A palletizing cell stands on a base frame. This part runs along one long edge of it, carries the base plate and stops the pallet that is pushed against it.

- The base plate lies 120 mm above the two floor bars. The bars are 150 mm wide, one at each end.
- Overall length with a 3 mm closing plate on each end: 1,264 mm.
- Width: at most 55 mm, since a truck's fork passes behind.
- A sensor with an M18 × 1 threaded body, 53.5 mm long, looks out at the pallet's middle block: at mid-length, 60 mm above the floor bars. It goes in from behind, and its face must stay behind the outer face.
- Load: half the cell's weight, 1,400 N, at mid-span, and knocks from pallets.
- Dry indoor hall. 400 a year.

The part is a straight bearer that must also resist sideways knocks, so a closed section suits it better than an open channel. Box tube of 50 × 120 × 3 mm in S235 fills the height between bars and plate with no other work than a saw cut.

The clear span between the floor bars is 1,264 − 300 = 964 mm. With 1,400 N in the middle the moment is 1,400 × 964 / 4 = 337 Nm. The section modulus is about 28,000 mm³ with the rounded corners, which gives 12 MPa. The sensor's hole lies at mid-height, where bending stress is nil.

The tube is cut to 1,258 mm, which leaves 3 mm for each closing plate.

One M18 × 1 thread runs through both side walls. Each wall gives three turns, and the two are 44 mm apart, so the sensor stands square without a bracket. At 53.5 mm it is longer than the beam is wide, so its head stays within reach behind the beam.

CAD program (CadQuery, mm):

```python
"""Outer beam, drawn standing on one sawn end: z runs along it from that end, y is its height from the middle (the floor bars are at y = -60), and x its width from the middle."""

import cadquery as cq

HALF_L = 632
BEAM = (50, 120)
BEAM_WALL = 3
BEAM_R = 6
SENSOR_X = 0


def box_tube(size, wall, r, length):
    outer = cq.Workplane("XY").rect(*size).extrude(length).edges("|Z").fillet(r)
    inner = (
        cq.Workplane("XY")
        .rect(size[0] - 2 * wall, size[1] - 2 * wall)
        .extrude(length)
        .edges("|Z")
        .fillet(r - wall)
    )
    return outer.cut(inner)


BEAM_L = 2 * (HALF_L - BEAM_WALL)


def make_outer_beam():
    sensor_hole = (
        cq.Workplane("YZ", origin=(BEAM[0] / 2, 0, BEAM_L / 2 + SENSOR_X))
        .circle(18 / 2)
        .extrude(-BEAM[0])
    )  # pallet sensor
    return box_tube(BEAM, BEAM_WALL, BEAM_R, BEAM_L).cut(sensor_hole)


result = make_outer_beam()
```
